The carriage of a belt axis runs on two 6 mm rods and carries a pick-up arm. Datum: mid-length, centre line, rod axes (y = ±14, z = 0).

- Rollers: four, 17 x 8, bore 5, axes upright at y = ±24.5, under 2 mm spacers. The front two hang on eccentric bushes: body 9, flange 15 x 3, 12 long, throw 0.5. The rear two hang on M5 screws, threaded into the carriage itself.
- Axis body: top at z = 4.5; the rods reach y = ±17.
- Each end: a belt clamp with M4 screws at y = ±11.5 and sliding 4 mm dowels at ±5.75, z = 12.5; a wiper on 2.5 mm pegs at ±25, z = 11.5. Belt shoes 18.4 wide, up to z = 8.5, reach in.
- Arm: 30 wide, underside at z = 17.5, set over 30 mm fore and aft. Two M4 screws, 12 apart, pull up a bar 10 x 6 x 20; the middle between them goes from y = -19.75 (ahead) to 10.25.
- Sensor flag: two M4 underneath, 12 apart, at the rear: x = -4 and 8, y = 29.

Loads: belt up to 276 N at one end against 92 N at the other; at worst 94 N upward, 127 ahead. 120 a year.

Roller alignment rules this part, so it is milled from one 6061 block, 82 x 70 x 23, with tunnel, roller seats and roller holes cut in one set-up. Black anodising finishes it.

The rollers stand 52 apart along the rods. In the worst case each front one takes 94 x 141 / 28 / 2 = 237 N along its axis. Their seats are 18.4 pockets. The front bores are 9 with 15.4 x 3 sinks, so the bushes' flanges lie flush.

The tunnel, 36 wide, clears the rods by 1 at each side and the axis body by 1.5 above. A deeper vault, 19.4 wide, lets the belt shoes in. On top, a groove 30.2 wide and 1 deep keeps the arm square while it is set. Below it a 4 mm deck with a slot of 4.5 x 46.1 gives the two screws their 30 mm of travel, and a pocket 11 wide stops the clamp bar from turning.

CAD program (FreeCAD, mm):

```python
"""Carriage. z = 0 is its underside, 4.5 below the rod axes; x and y are the brief's, with y toward the rear."""

import FreeCAD as App
import Part
from FreeCAD import Vector

DEPTH = 480
SLOT_PITCH = 51.5
SLOTS = [DEPTH / 2 + (k - 4.5) * SLOT_PITCH for k in range(10)]
BAR = 30
MOD_Y = SLOTS[3]
ROD_Y = 14
CAR_L = 82
CAR_W = 70
CAR_H = 23
CAR_R = 3
TUNNEL_W, TUNNEL_H, SEAT_DEPTH = 36, 10.5, 1
VAULT_W, VAULT_H = 19.4, 13.5  # room for the belt shoes
CORNER_HOLE, CORNER_HOLE_D, CORNER_HOLE_DEPTH = (36, 30), 3.4, 4
ROLLER_X = 26
ROLLER_REACH = 10.5
ROLLER_POCKET = 18.4
ROLLER_Y = ROD_Y + ROLLER_REACH
ROLLERS = [(sx * ROLLER_X, sy * ROLLER_Y) for sy in (-1, 1) for sx in (-1, 1)]
ECC_D = 9
ECC_FLANGE_D = 15
ECC_FLANGE_T = 3
ECC_THROW = 0.5
PEG_D, PEG_L, PEG_Y, PEG_Z = 3, 5, 25, 16
PULL_Y, PULL_Z = 11.5, 17
DOWEL_D = 4
DOWEL_L = 24
DOWEL_Y = 5.75
DOWEL_IN = 6.5
DOWEL_PLAY = 0.1
LOCK_YS = (161, 173)  # the arm's two screws, from the table's front edge, as is the centre line MOD_Y
LOCK_W = 10
LOCK_L = 20
LOCK_DECK = 4
Y_RANGE = [-24, 6]  # how far the arm is set forward and back from there
FLAG_SCREWS = (-4, 8)
FLAG_SCREW_Y = 29
UP = (0, 0, 1)
DOWN = (0, 0, -1)
PITCH = {3: 0.5, 4: 0.7, 5: 0.8, 6: 1, 8: 1.25}
CORE = {3: 2.5, 4: 3.3, 5: 4.2, 6: 5, 8: 6.8}


def block(x0, x1, y0, y1, z0, z1):
    return Part.makeBox(x1 - x0, y1 - y0, z1 - z0, Vector(x0, y0, z0))


def rounded_block(x0, x1, y0, y1, z0, z1, r):
    box = block(x0, x1, y0, y1, z0, z1)
    upright = [e for e in box.Edges if e.BoundBox.ZLength > (z1 - z0) / 2]
    return box.makeFillet(r, upright)


def slot(y, length, width, height):
    """A round-ended slot along y, centred on x = 0 and standing on z = 0."""
    r = width / 2
    y0, y1 = y - length / 2 + r, y + length / 2 - r
    outline = Part.Wire([
        Part.LineSegment(Vector(r, y0, 0), Vector(r, y1, 0)).toShape(),
        Part.Arc(Vector(r, y1, 0), Vector(0, y1 + r, 0), Vector(-r, y1, 0)).toShape(),
        Part.LineSegment(Vector(-r, y1, 0), Vector(-r, y0, 0)).toShape(),
        Part.Arc(Vector(-r, y0, 0), Vector(0, y0 - r, 0), Vector(r, y0, 0)).toShape(),
    ])
    return Part.Face(outline).extrude(Vector(0, 0, height))


def bore(start, way, d, depth):
    return Part.makeCylinder(d / 2, depth, Vector(*start), Vector(*way))


def hole(start, way, d, depth):
    return {"at": start, "along": way, "d": d, "depth": depth}


def tapped(start, way, m, length):
    return {**hole(start, way, CORE[m], length + 2 * PITCH[m]), "tap": m, "tap_depth": length}


def drilled(shape, holes):
    for h in holes:
        shape = shape.cut(bore(h["at"], h["along"], h["d"], h["depth"]))
        if "tap" in h:
            shape = shape.cut(bore(h["at"], h["along"], h["tap"], h["tap_depth"]))
    return shape


ECCENTRICS = [(s * (ROLLER_X - ECC_THROW), -ROLLER_Y) for s in (-1, 1)]
LOCK_Y, Y_TRAVEL = sum(LOCK_YS) / 2, Y_RANGE[1] - Y_RANGE[0]
LOCK_MID = LOCK_Y + sum(Y_RANGE) / 2 - MOD_Y
LOCK_SLOT, LOCK_SLOT_W = LOCK_YS[1] - LOCK_YS[0] + Y_TRAVEL + 4.1, 4.5
LOCK_ROOM, LOCK_ROOM_R = (LOCK_W + 1, LOCK_L + Y_TRAVEL + 5), 3.5
LOCK_Z = CAR_H - SEAT_DEPTH - LOCK_DECK
SEAT_W = BAR + 0.2
CARRIAGE_HOLES = [
    *[tapped((s * CAR_L / 2, k * PULL_Y, PULL_Z), (-s, 0, 0), 4, 10) for s in (-1, 1) for k in (-1, 1)],
    *[hole((s * CAR_L / 2, k * PEG_Y, PEG_Z), (-s, 0, 0), PEG_D, PEG_L + 1) for s in (-1, 1) for k in (-1, 1)],
    *[hole((s * CAR_L / 2, k * DOWEL_Y, PULL_Z), (-s, 0, 0), DOWEL_D + DOWEL_PLAY, DOWEL_L - DOWEL_IN - 1) for s in (-1, 1) for k in (-1, 1)],
    *[tapped((x, FLAG_SCREW_Y, 0), UP, 4, 8) for x in FLAG_SCREWS],
    *[hole((s * CORNER_HOLE[0], CORNER_HOLE[1], CAR_H), DOWN, CORNER_HOLE_D, CORNER_HOLE_DEPTH) for s in (-1, 1)],
]

part = rounded_block(-CAR_L / 2, CAR_L / 2, -CAR_W / 2, CAR_W / 2, 0, CAR_H, CAR_R)
part = part.cut(block(-CAR_L / 2, CAR_L / 2, -TUNNEL_W / 2, TUNNEL_W / 2, 0, TUNNEL_H))
part = part.cut(block(-CAR_L / 2, CAR_L / 2, -VAULT_W / 2, VAULT_W / 2, 0, VAULT_H))
part = part.cut(block(-SEAT_W / 2, SEAT_W / 2, -CAR_W / 2, CAR_W / 2, CAR_H - SEAT_DEPTH, CAR_H))  # guides the arm
for x, y in ROLLERS:
    part = part.cut(bore((x, y, 0), UP, ROLLER_POCKET, TUNNEL_H))
for x, y in ROLLERS[2:]:
    part = part.cut(bore((x, y, 0), UP, 5, CAR_H))
for x, y in ECCENTRICS:
    part = part.cut(bore((x, y, 0), UP, ECC_D, CAR_H))
    part = part.cut(bore((x, y, CAR_H), DOWN, ECC_FLANGE_D + 0.4, ECC_FLANGE_T))
room_w, room_l = LOCK_ROOM
part = part.cut(rounded_block(-room_w / 2, room_w / 2, LOCK_MID - room_l / 2, LOCK_MID + room_l / 2, 0, LOCK_Z, LOCK_ROOM_R))
part = part.cut(slot(LOCK_MID, LOCK_SLOT, LOCK_SLOT_W, CAR_H))
part = drilled(part, CARRIAGE_HOLES)

result = part.removeSplitter()
Part.show(result)
```
